Joins an oven door's hinge arm to its spring, stops the door and works its safety switches. Datum: arm pin, door shut; y back, z up.
- Arm pin: 9.8 mm bush. Over the door's 90° it moves 84 mm forward and ends at the same height.
- Fixed guide: 9.8 mm bush at y 54, z 0. Both bushes take 3.6 mm of thickness.
- Spring: 2.2 mm wire hook at y 175, z 0; 33 N shut, 88 N open.
- Interlock button at y 94, z −42, pressed 2 mm backwards; must be released in the door's first degree.
- Monitor button at y 62, z −53, pressed 2.5 mm down; must be released clearly later.
- The guide stops the door at 90°, with 674 N when someone leans on it.
- Rubber buffers, not this part, stop the shut door.
- Two per oven, alike: 3,000 a year.

Three jobs fit in one flat profile of 3 mm S355, laser-cut and zinc-plated.

The bar is 20 mm wide with a 10.2 mm slot that slides on the guide. Its far end meets the bush at 138 mm from the pin, which is 90° of door. Its near end leaves 1 mm, so the buffers stop the shut door. Beside the slot 2 × 4.9 × 3 mm of steel remain, and 674 N gives 23 MPa there. The rear end narrows to 12 mm round the spring's 4 mm hole.

A keel hangs below and touches the buttons. In the first degree the pin moves 0.73 mm forward and as much upward. The bar tilts over the guide, and at the interlock's depth this adds 0.57 mm. The keel's end face thus leaves the interlock by 1.3 mm per degree. Of the 2 mm press, 0.7 mm is still there after the first degree, and the button stands free only at 1.5°. The first-degree need is therefore met only with a switch that lets go while still pressed by 0.7 mm or more; its release point must be settled before the part is made.

The keel's bottom edge holds the monitor down. It runs level for 3 mm past the button, then rises 6 mm over 13 mm, so the monitor always follows the interlock.

The model, in FreeCAD:

```python
"""Link."""

import FreeCAD as App
import Part
from FreeCAD import Vector

STRIP = 3
PIVOT_Y = -11
PIVOT_Z = 188
CRANK = 42
TAIL_Y, TAIL_Z = PIVOT_Y + CRANK, PIVOT_Z + CRANK
LINK_L, LINK_W, LINK_GUIDE, LINK_EYE = 175, 20, 54, 10.2
BUSH_D = 9.8
HOOK_D = 4
HOOK_EYE = 6
INTERLOCK, MONITOR = (125, 188), (93, 177)  # where the keel meets each button, in the oven's coordinates; less TAIL_Y and TAIL_Z, from the arm pin
CAM_DWELL, CAM_RAMP = 3, (13, 6)

half, play = LINK_W / 2, (LINK_EYE - BUSH_D) / 2
start, end = LINK_GUIDE - 1, LINK_GUIDE + 2 * CRANK - play  # the greased slot's far end stops the door at 90 degrees
cam, ramp = MONITOR[0] + CAM_DWELL, MONITOR[1] + CAM_RAMP[1]
keel = [(MONITOR[0] - 17, TAIL_Z), (MONITOR[0] - 7, MONITOR[1]), (cam, MONITOR[1]), (cam + CAM_RAMP[0], ramp), (INTERLOCK[0], ramp), (INTERLOCK[0], TAIL_Z)]
keel = [(y - TAIL_Y, z - TAIL_Z) for y, z in keel]


def plate(outline):
    points = [Vector(-STRIP / 2, y, z) for y, z in outline]
    return Part.Face(Part.makePolygon(points + points[:1])).extrude(Vector(STRIP, 0, 0))


def round_corners(shape, radius, corners):
    middles = [Vector(0, y, z) for y, z in corners]
    edges = [e for e in shape.Edges if any(e.CenterOfMass.distanceToPoint(m) < 0.001 for m in middles)]
    return shape.makeFillet(radius, edges)


keel_plate = plate(keel)
keel_plate = round_corners(keel_plate, 2, keel[1:3])
keel_plate = round_corners(keel_plate, 2, keel[3:4])
keel_plate = round_corners(keel_plate, 1.5, keel[4:5])

outline = [
    (-half, -half), (LINK_L - 30, -half), (LINK_L - 8, -HOOK_EYE), (LINK_L + HOOK_EYE, -HOOK_EYE),
    (LINK_L + HOOK_EYE, HOOK_EYE), (LINK_L - 8, HOOK_EYE), (LINK_L - 30, half), (-half, half),
]
bar = plate(outline)
bar = round_corners(bar, 20, outline[1:3] + outline[5:7])
bar = round_corners(bar, half - 1, [outline[0], outline[7]])
bar = round_corners(bar, 5.5, outline[3:5])

r = LINK_EYE / 2
slot = Part.Wire([
    Part.LineSegment(Vector(-STRIP, start, -r), Vector(-STRIP, end, -r)).toShape(),
    Part.Arc(Vector(-STRIP, end, -r), Vector(-STRIP, end + r, 0), Vector(-STRIP, end, r)).toShape(),
    Part.LineSegment(Vector(-STRIP, end, r), Vector(-STRIP, start, r)).toShape(),
    Part.Arc(Vector(-STRIP, start, r), Vector(-STRIP, start - r, 0), Vector(-STRIP, start, -r)).toShape(),
])
openings = [
    Part.Face(slot).extrude(Vector(2 * STRIP, 0, 0)),
    Part.makeCylinder(LINK_EYE / 2, 2 * STRIP, Vector(-STRIP, 0, 0), Vector(1, 0, 0)),
    Part.makeCylinder(HOOK_D / 2, 2 * STRIP, Vector(-STRIP, LINK_L, 0), Vector(1, 0, 0)),
]

result = bar.fuse(keel_plate).removeSplitter()
for opening in openings:
    result = result.cut(opening)
result = result.removeSplitter()
Part.show(result)
```
